- Hangs a thin antenna board under the battery floor of a 58 g quadcopter. One per craft, 50,000 a year.
- Datum: underside of the floor, midway between two holes in it. The holes are 1.7 mm in diameter and 7 mm apart, fore and aft.
- The floor there is a strip 6 mm wide and about 1.1 mm thick. The battery slides directly above it, so nothing may stand higher than the floor.
- The antenna board is 0.8 mm thick and stands upright in the fore-and-aft plane. Its top edge is 26 mm long and lies 1.8 mm below the datum; its lower edge lies 15.2 mm below.
- The ground is 16 mm below the datum, so a hard landing strikes the board's lower edge. The board must lean over and come back, without breaking itself or the floor.

With 0.8 mm between board and ground, contact can't be avoided, so the mount itself has to give. I mould it in NBR rubber, as one piece with no hinge.

A flange 12.2 × 11 × 1 mm lies against the floor. It is wider than the 6 mm strip, so about 50 mm² of it takes glue. Two 1.6 mm pegs locate it in the holes. They are 0.8 mm high, so they end below the battery's path.

Under the flange a 7.4 × 6 mm block forms two jaws. Their slot is 0.9 mm wide for the 0.8 mm board, which leaves room for glue, and it grips the top 2.5 mm. A flared mouth guides the board in. Pockets from above core out the jaws, leaving walls of about 1 mm beside the slot. These bend more easily than a solid block and cure evenly. The mould parts at the flange's upper face.

The model, in CadQuery:

```python
"""Antenna mount."""

import cadquery as cq

DRAFT = 1
WALL = 1
FLOOR_Z = 16
FIN = [(-10.5, 14.2), (-10, 7.4), (-7.6, 6.8), (-4.8, 0.8), (13.2, 0.8), (15.5, 14.2)]
FIN_T = 0.8
MOUNT_FLANGE = (12.2, 11, 1)
MOUNT_BLOCK = (7.4, 6, 3.3)
MOUNT_PEG_D, MOUNT_PEG_PITCH = 1.6, 7


def facing_down(z):
    return cq.Workplane(cq.Plane(origin=(0, 0, z), xDir=(1, 0, 0), normal=(0, 0, -1)))


def make_antenna_mount():
    """The origin is the middle of the face that lies against the cradle's floor."""
    flange = cq.Sketch().rect(*MOUNT_FLANGE[:2]).vertices().fillet(1)
    mount = facing_down(0).placeSketch(flange).extrude(MOUNT_FLANGE[2], taper=DRAFT)
    block = cq.Sketch().rect(*MOUNT_BLOCK[:2]).vertices().fillet(1.2)
    mount = mount.union(facing_down(-MOUNT_FLANGE[2]).placeSketch(block).extrude(MOUNT_BLOCK[2], taper=DRAFT))

    # slot for the fin, with a lead-in
    half, top, mouth = FIN_T / 2 + 0.05, FIN[0][1] - FLOOR_Z, -MOUNT_FLANGE[2] - MOUNT_BLOCK[2]
    slot = (
        cq.Workplane("XZ")
        .polyline([(-half - 0.3, mouth), (half + 0.3, mouth), (half, mouth + 0.3), (half, top), (-half, top), (-half, mouth + 0.3)])
        .close()
        .extrude(MOUNT_BLOCK[1], both=True)
    )
    mount = mount.cut(slot)

    # the jaws are cored out from above
    cores = (
        cq.Sketch()
        .rarray(MOUNT_BLOCK[0] / 2 + 0.5, 1, 2, 1)
        .rect(1.2, MOUNT_BLOCK[1] - 2.2)
        .reset()
        .vertices()
        .fillet(0.4)
    )
    mount = mount.cut(facing_down(0).placeSketch(cores).extrude(MOUNT_BLOCK[2], taper=DRAFT))

    # locating pegs
    pegs = (
        cq.Workplane("XY")
        .rarray(1, MOUNT_PEG_PITCH, 1, 2)
        .circle(MOUNT_PEG_D / 2)
        .extrude(WALL - 0.2)
        .faces(">Z")
        .edges()
        .chamfer(0.3)
    )
    return mount.union(pegs)


result = make_antenna_mount()
```
